A 32 mm planetary gear motor lies in a crawler's body and drives an axle through a bevel pinion; this part holds the motor and steadies the pinion. Measure from the motor's face, along its axis. The face has a 19 mm boss, 2 mm long, and four M3 threads on a 26 mm circle. The pinion's ground 18 mm hub runs from 3 to 21 mm, where the teeth begin, and its set screw sits at 6.5 mm. The body's floor is 28 mm below the axis, with a groove 18 mm wide and 1.5 mm deep along it. Two M4 threads in the floor, 14 mm either side of the axis and 9 mm from the motor's face, take the part's screws. Chains on both sides leave 36.4 mm between them. A cable tray rests on top, 16.5 mm above the axis, and is screwed down at 14 mm. Peak torque is 11 N m, which puts about 1.2 kN on the teeth. The mesh must be adjustable. Yearly need: 40.

The tooth load would bend the gear head's own shaft, so the bracket carries a bush right behind the teeth. It is 18 mm thick, which leaves about 3 mm to the teeth. The bush's 20 mm seat, 8 mm deep, is bored in the same set-up as the 19 mm pilot for the motor, so the two are in line. That is the main reason to mill it from solid 6061-T6.

The block is 35 mm wide, 0.7 mm clear of each chain. A tongue 17.9 mm wide on its foot slides in the floor's groove and keeps the axis straight while the mesh is set. Two long M4 screws at 14 mm either side go down through 4.5 mm holes, whose play allows 0.25 mm of adjustment each way.

From the top, a 5 mm hole reaches the pinion's set screw, and an M3 thread takes the cable tray. The wall outside each M4 hole is only 1.25 mm, since the chains allow no more width.

The part in OpenSCAD (millimetres):

```openscad
// Motor bracket. z = 0 is the motor's face and y is up. The play of its two screws sets the mesh.

$fn = 96;
eps = 0.01;

LEAD = 0.5;  // lead-in chamfer
CLEAR_3 = 3.4;
CLEAR_4 = 4.5;
WHEEL_D = 220;
AXLE_Z = WHEEL_D / 2;
FLOOR_Z = 82;
GUIDE_W = 18;
GUIDE_DEEP = 1.5;
TRAY_SCREW_Y = 31;
PINION_HUB = 18;
PINION_SCREW_Y = 38.5;
PINION_BUSH = [PINION_HUB, 20, 8];  // bore, outside, length: it takes the teeth's side load off the gear head
MOTOR_BOSS_D = 19;
MOTOR_CIRCLE = 26;
MOTOR_SCREWS = 4;
MOTOR_Y = 45;
BRACKET_W = 35;
BRACKET_T = 18;
BRACKET_TOP = 16.5;
BRACKET_SCREW = [14, 36];
BRACKET_ACCESS = 5;

floor_y = FLOOR_Z - AXLE_Z;

// A hole that goes down from the origin.
module drilled(d, deep) {
    translate([0, 0, -deep])
        cylinder(d = d, h = deep + eps);
}

// A seat with a lead-in.
module bored(d, deep, lead = LEAD) {
    rotate_extrude()
        polygon([
            [0, -deep],
            [d / 2, -deep],
            [d / 2, -lead],
            [d / 2 + lead + eps, eps],
            [0, eps]
        ]);
}

// Places on the motor's pitch circle.
module motor_holes(z = 0) {
    for (k = [0 : MOTOR_SCREWS - 1])
        rotate([0, 0, (k + 0.5) * 360 / MOTOR_SCREWS])
            translate([MOTOR_CIRCLE / 2, 0, z])
                children();
}

// A place on the top face, z up from the motor's face, with its holes going down along -y.
module on_top(x, z) {
    translate([x, BRACKET_TOP, z])
        rotate([-90, 0, 0])
            children();
}

module profile() {
    guide_w = GUIDE_W - 0.1;
    guide_deep = GUIDE_DEEP - 0.3;

    translate([-BRACKET_W / 2, floor_y])
        square([BRACKET_W, BRACKET_TOP - floor_y]);
    translate([-guide_w / 2, floor_y - guide_deep])
        square([guide_w, guide_deep + eps]);
}

module bracket() {
    difference() {
        linear_extrude(BRACKET_T)
            profile();

        rotate([180, 0, 0])
            bored(MOTOR_BOSS_D, BRACKET_T + eps);
        translate([0, 0, BRACKET_T])
            bored(PINION_BUSH[1], PINION_BUSH[2], 0.3);
        motor_holes(BRACKET_T)
            drilled(CLEAR_3, BRACKET_T + eps);

        for (i = [-1, 1])
            on_top(i * BRACKET_SCREW[0], MOTOR_Y - BRACKET_SCREW[1])
                drilled(CLEAR_4, BRACKET_TOP - floor_y + eps);
        on_top(0, MOTOR_Y - PINION_SCREW_Y)
            drilled(BRACKET_ACCESS, BRACKET_TOP);  // for the pinion's set screw
        on_top(0, MOTOR_Y - TRAY_SCREW_Y)
            drilled(3, BRACKET_TOP);  // tapped for the lead tray
    }
}

bracket();
```
